Needed: 200 a year of the piece that centres a flange-mounted reducer behind a front plate and ties both to a gear housing. All positions are from the reducer's axis.

- Front plate: recess 95 across and 4.5 deep; eight M5 screws on a 115 circle at 27° and 60° above and below horizontal, both sides, reaching 6.5 beyond its back face.
- Reducer: its flange seats 7 behind the front plate. Pilot 89.98 x 5; twelve M4 screws on a 102 circle, the first at 15°, reaching 6 in.
- One 4 mm dowel, 51 below the axis, locates both neighbours.
- Housing: four M6 screws from behind at 39 either side, 53 above and below, reaching 6.5 in.
- Beyond 58 either side, ribs rise to 71 below the axis.
- Torque: 90 N m in work, 190 in a stop.
- Dry on the outside, grease behind the reducer.

Three sets of screws must find their thread in only 7 mm, so I choose S235 over aluminium and tap every hole right through. The twelve M4 hold 12 x 4.4 kN x 0.12 x 51 = 323 N m by friction, well above the 190 N m stop.

The plate is milled. Its 94.85 spigot, 4 long, and its 90 bore are cut in one set-up, so the reducer runs true to the spigot. Between them the spigot's wall is 2.4 mm. The spigot has 0.15 play in its recess and the pilot 0.02 in its bore, so the reducer can sit up to 0.085 off the recess's centre.

The outline is 126 wide and runs from 62 above to 68 below the axis, which clears the ribs by 3. The dowel's hole is reamed 3.98 through for a press fit, so one pin can stand out on both faces. A spigot and a dowel together leave little room for position error, so the hole is reamed in the same clamping as the spigot and the bore.

The model, in OpenSCAD:

```openscad
// Reducer plate. Centres the tilt reducer in the front plate, and has the threads for reducer, plate and housing.
//
// The origin is on the reducer's axis, in the front face of the 25 mm front plate; Y runs back and Z up.

$fn = 96;
ROUND_FN = 240;  // for the pilot and its bore
eps = 0.01;

LEAD_IN = 0.5;
PRESS = 0.02;
PIN_D = 4;
PLATE_T = 25;
PILOT_D = 95;
PILOT_L = 4;
PILOT_PLAY = 0.15;
REDUCER_OUTPUT_PCD = 102;
UNIT_Y = 32;
UNIT_PILOT_D = 90;
REDUCER_PLATE_W = 126;
REDUCER_PLATE_R = 5;
HOUSING_TOP = 62;
HOUSING_BOTTOM = -68;

function polar(r, angle) = [r * cos(angle), r * sin(angle)];

function bolt_circle(d, count, start = 0) =
    [for (k = [0 : count - 1]) polar(d / 2, start + 360 * k / count)];

function both(points) = [for (p = points, s = [1, -1]) [s * p[0], p[1]]];

GEARBOX_BOLTS = both([for (a = [27, 60, -27, -60]) polar(115 / 2, a)]);
HOUSING_BOLTS = both([[39, 53], [39, -53]]);
UNIT_BOLTS = bolt_circle(REDUCER_OUTPUT_PCD, 12, 15);
UNIT_PIN = bolt_circle(REDUCER_OUTPUT_PCD, 1, -90);
REDUCER_PLATE_T = UNIT_Y - PLATE_T;

module holes(at, d) {
    for (p = at)
        translate(p) circle(d = d);
}

module reducer_plate_outline() {
    offset(r = REDUCER_PLATE_R) offset(delta = -REDUCER_PLATE_R)
        translate([-REDUCER_PLATE_W / 2, HOUSING_BOTTOM])
            square([REDUCER_PLATE_W, HOUSING_TOP - HOUSING_BOTTOM]);
}

module plate() {
    linear_extrude(REDUCER_PLATE_T)
        difference() {
            reducer_plate_outline();
            holes(UNIT_BOLTS, 4);     // reducer threads
            holes(GEARBOX_BOLTS, 5);  // front plate threads
            holes(HOUSING_BOLTS, 6);  // housing threads
            holes(UNIT_PIN, PIN_D - PRESS);  // dowel
        }
}

// The pilot, rooted in the plate, with a lead-in at its front edge.
module pilot() {
    r = (PILOT_D - PILOT_PLAY) / 2;
    length = REDUCER_PLATE_T + PILOT_L;
    root = REDUCER_PLATE_T / 2;
    rotate_extrude($fn = ROUND_FN)
        polygon([
            [0, root],
            [r, root],
            [r, length - LEAD_IN],
            [r - LEAD_IN, length],
            [0, length]
        ]);
}

// The seat for the reducer's own pilot, with a lead-in at the back face.
module unit_bore() {
    r = UNIT_PILOT_D / 2;
    translate([0, 0, -eps]) {
        cylinder(r = r, h = REDUCER_PLATE_T + PILOT_L + 2 * eps, $fn = ROUND_FN);
        cylinder(r1 = r + LEAD_IN + eps, r2 = r, h = LEAD_IN + eps, $fn = ROUND_FN);
    }
}

// Drawn from the back face towards the front.
translate([0, UNIT_Y, 0]) rotate([90, 0, 0])
    difference() {
        union() {
            plate();
            pilot();
        }
        unit_bore();
    }
```
